The body of our pool cleaner needs a coloured cover over its back, which also carries the window. Measure from the flow axis: s up it, x to the back, y across, in mm; the axis leans 45° forward, 25 above the floor at s 0.

The body is 80 wide, with its back at x 34 (s 180) and x 37 (s 280). Below s 108 it flares to 164 wide at the foot's deck, 35 above the floor, where you stop. At the top the handle's root runs through x 50, s 366 and x 72, s 405. One 2.9 mm screw each side enters a boss at x −27, s 271, face at y ±44.4.

The window is an ellipse 200 × 34, seated at x 31, s 216.5, tilted 1.5°. Its seat lies inside the body, whose back has an opening for it: an ellipse 206 × 40 on the same centre and tilt. Its four 8 mm tabs stand 20 above and below centre and hook 2.2 under the seat. A coloured float lies from x 28.7 inward; at least 120 mm of it must show. Expect knocks, sun and chlorine. We need 20,000 a year.

Nothing but knocks loads this piece, so it can be a thin saddle: 2.4 mm of ASA, 0.4 mm off the body near the foot and some 5 mm off it at the sides.

It should leave its core straight toward the back. Two side lobes, about 96 mm across, reach forward to the screws. I cut them off at x −38.8, behind the widest part of their section, so they don't hook under and no slide is needed for the shape. Pins form only the two screw holes.

The window sits in a trough with a 2 mm floor. Over the upper 139 mm that floor is open, so the float's colour shows; a 2 mm ledge stays round the edge to carry the window. At the four tabs the opening runs out to the trough's wall, and the tabs hook under the floor there. The trough's sides have 2.2° of draft, which also guides the window in.

The part in CadQuery (millimetres):

```python
"""Cover."""

import math
import cadquery as cq

LEAN = 45
AXIS_X, AXIS_Z = 22, 25
LEAN_COS, LEAN_SIN = math.cos(math.radians(LEAN)), math.sin(math.radians(LEAN))
TUBE = cq.Plane(origin=(AXIS_X, 0, AXIS_Z), xDir=(LEAN_COS, 0, LEAN_SIN), normal=(-LEAN_SIN, 0, LEAN_COS))
DRAFT = 0.7


def on_tube(x, z):
    """A place given from the floor, as (x, station) of the tube."""
    p = TUBE.toLocalCoords(cq.Vector(x, 0, z))
    return p.x, p.z


SMALL_HEAD = 5.5
SMALL_CLEAR = 3.4
DECK_Z = 35
FOOT_ROWS = [
    (*on_tube(-65, 32), *on_tube(55, 32), 83, 0.45, 2.0, 0.10),
    (*on_tube(-61, 38), *on_tube(52, 44), 81, 0.47, 2.0, 0.04),
    (*on_tube(-59, 44), *on_tube(43, 57), 72, 0.49, 2.0, 0),
    (*on_tube(-61, 50), *on_tube(28, 72), 54, 0.44, 2.1, 0),
    (*on_tube(-67, 58), *on_tube(8, 88), 44, 0.40, 2.25, 0),
    (-42, 108, 32, 88, 39, 0.36, 2.3, 0),
    (-40, 138, 32, 132, 38, 0.34, 2.3, 0),
]
COVER_ROWS = FOOT_ROWS + [
    (-54, 180, 34.5, 180, 40, 0.32, 2.5, 0),
    (-86, 230, 36.5, 230, 44, 0.31, 2.75, 0),
    (-92, 280, 38, 280, 45, 0.31, 2.75, 0),
    (-60, 325, 42, 325, 42, 0.32, 2.4, 0),
    (-42, 365, 52, 365, 39.5, 0.35, 2.15, 0.13),
    (-40, 400, 68, 400, 39, 0.35, 2.0, 0.3),
    (-40, 415, 78, 415, 39, 0.35, 2.0, 0.35),
]
COVER_GAP, COVER_T = 0.4, 2.4
COVER_EDGE = [(90, 414), (76, 404), (63, 394), (52, 385), (32, 371), (13, 357), (-7, 342), (-22, 326), (-35, 300), (-39, 275), (-37, 255),
              (-31, 223), (-25, 194), (-12, 161), (1, 134), (13, 106), (19, 82), (22, 63), (20, 50), (13, 43), (0, 40.5), (-20, 38.7), (-45, 36.4)]
COVER_SCREW, COVER_SEAT_Y, COVER_BOSS_Y, COVER_FLAT = (-27, 271), 46.4, 44.4, -38.8
WINDOW_S, WINDOW_L, WINDOW_W, WINDOW_FLOOR, WINDOW_TILT, WINDOW_DRAFT = 216.5, 200, 34, 31, 1.5, 2.2
WINDOW_PLANE = cq.Plane(origin=(WINDOW_FLOOR, 0, WINDOW_S),
                        xDir=(math.sin(math.radians(WINDOW_TILT)), 0, math.cos(math.radians(WINDOW_TILT))),
                        normal=(math.cos(math.radians(WINDOW_TILT)), 0, -math.sin(math.radians(WINDOW_TILT))))
TROUGH_T = 2
SLOT_FROM = -41
SKIRT_T = 1.4
TAB_AT = 20
TAB_W = 8


def slope(degrees):
    return math.tan(math.radians(degrees))


def peg(at, y0, y1, d, draft=DRAFT):
    """A boss or a core pin along y at (x, z): d across at y0, and growing by the draft toward y1."""
    start, along, length = cq.Vector(at[0], y0, at[1]), cq.Vector(0, y1 - y0, 0), abs(y1 - y0)
    if not draft:
        return cq.Solid.makeCylinder(d / 2, length, start, along)
    return cq.Solid.makeCone(d / 2, d / 2 + length * slope(draft), length, start, along)


def block(x0, x1, y0, y1, z0, z1):
    return cq.Solid.makeBox(x1 - x0, y1 - y0, z1 - z0, cq.Vector(x0, y0, z0))


def even(rows, count):
    """So many rows at even steps, on smooth curves through the given ones."""
    steps = [math.dist(a[:5], b[:5]) ** 0.75 for a, b in zip(rows, rows[1:])]
    rates = [[(q - p) / h for p, q in zip(a, b)] for a, b, h in zip(rows, rows[1:], steps)]
    slopes = [rates[0], *([(p * k + q * h) / (h + k) for p, q in zip(a, b)] for a, b, h, k in zip(rates, rates[1:], steps, steps[1:])), rates[-1]]
    out = []
    for i in range(count):
        s, k = i * sum(steps) / (count - 1), 0
        while k < len(steps) - 1 and s > steps[k]:
            s, k = s - steps[k], k + 1
        t, h = s / steps[k], steps[k]
        out.append([(1 + 2 * t) * (1 - t) ** 2 * a + t * (1 - t) ** 2 * h * p + t * t * (3 - 2 * t) * b + t * t * (t - 1) * h * q
                    for a, b, p, q in zip(rows[k], rows[k + 1], slopes[k], slopes[k + 1])])
    return out


def spot(row, angle):
    """The point of a section at that angle from its front, round by its left side."""
    x0, z0, x1, z1, half, widest, full, pinch = row
    c, s = -math.cos(angle), math.sin(angle)
    r = (abs(c) ** full + abs(s) ** full) ** (-1 / full)
    u = c * r
    y = half * s * r * (1 - pinch * max(u, 0) ** 2)
    along = widest + u / 2 + (0.5 - widest) * u * u
    return cq.Vector(x0 + (x1 - x0) * along, -y, z0 + (z1 - z0) * along)


def skin(rows, inset=0.0, count=30):
    """The smooth solid through the rows, inset by a wall."""
    fine, wires = even(rows, 4 * count - 3), []
    for i in range(0, len(fine), 4):
        row, before, after = fine[i], fine[max(i - 1, 0)], fine[min(i + 1, len(fine) - 1)]
        facing = cq.Vector(row[1] - row[3], 0, row[2] - row[0]).normalized()
        points = []
        for k in range(28):
            angle = k * math.pi / 14
            along = spot(after, angle) - spot(before, angle)
            normal = (spot(row, angle + 0.01) - spot(row, angle - 0.01)).cross(along).normalized()
            points.append(spot(row, angle) - normal * inset + along * (inset * normal.dot(facing) / along.dot(facing)))
        edge = cq.Edge.makeSpline(points, periodic=True, parameters=[float(k) for k in range(29)])
        wires.append(cq.Wire.assembleEdges([edge]))
    return cq.Workplane(obj=cq.Solid.makeLoft(wires))


def cover_skin(inset):
    return skin(COVER_ROWS, inset - COVER_GAP - COVER_T)


def under_deck():
    """All that lies below the foot's deck, as the tube sees it."""
    x, station = on_tube(0, DECK_Z)
    deck = cq.Plane(origin=(x, 0, station), xDir=(LEAN_COS, 0, -LEAN_SIN), normal=(LEAN_SIN, 0, LEAN_COS))
    return cq.Workplane(deck).rect(400, 400).extrude(-150)


def lens(grow, z0, z1, draft=WINDOW_DRAFT):
    """The window's outline, grown all round, between two heights over its floor, with draft."""
    g0, g1 = (grow + z * slope(draft) for z in (z0, z1))
    return (
        cq.Workplane(WINDOW_PLANE)
        .workplane(offset=z0)
        .ellipse(WINDOW_L / 2 + g0, WINDOW_W / 2 + g0)
        .workplane(offset=z1 - z0)
        .ellipse(WINDOW_L / 2 + g1, WINDOW_W / 2 + g1)
        .loft(ruled=True)
    )


def in_window(shape):
    return shape.moved(cq.Location(WINDOW_PLANE))


def before_cover():
    """All that lies in front of the cover, from its outline seen from the side."""
    return (
        cq.Workplane("XZ", origin=(0, 120, 0))
        .spline(COVER_EDGE)
        .lineTo(-160, COVER_EDGE[-1][1])
        .lineTo(-160, 480)
        .lineTo(COVER_EDGE[0][0], 480)
        .close()
        .extrude(240)
        .union(cq.Workplane(obj=block(-160, COVER_FLAT, -120, 120, 200, 330)))
    )


def tab_rooms(grow):
    """The two strips across the window in which its four tabs stand."""
    return [in_window(block(x - TAB_W / 2 - grow, x + TAB_W / 2 + grow, -25, 25, -6, 0.5)) for x in (-TAB_AT, TAB_AT)]


def cover_holes(side):
    return [peg(COVER_SCREW, side * COVER_SEAT_Y, side * 60, SMALL_HEAD + 0.8),
            peg(COVER_SCREW, side * (COVER_BOSS_Y - 1), side * 50, SMALL_CLEAR, 0)]


slot = lens(-SKIRT_T - 0.6, -4, 1).cut(in_window(block(-WINDOW_L, SLOT_FROM, -30, 30, -9, 9)))
for room in tab_rooms(0.5):
    slot = slot.union(lens(0, -4, 1).intersect(room))

cover = (
    cover_skin(0)
    .cut(cover_skin(COVER_T).cut(lens(TROUGH_T, -TROUGH_T, 20)))
    .cut(before_cover())
    .cut(under_deck())
    .cut(lens(0, 0, 20))
    .cut(slot)
)
for hole in cover_holes(-1) + cover_holes(1):
    cover = cover.cut(hole)

result = cover
```
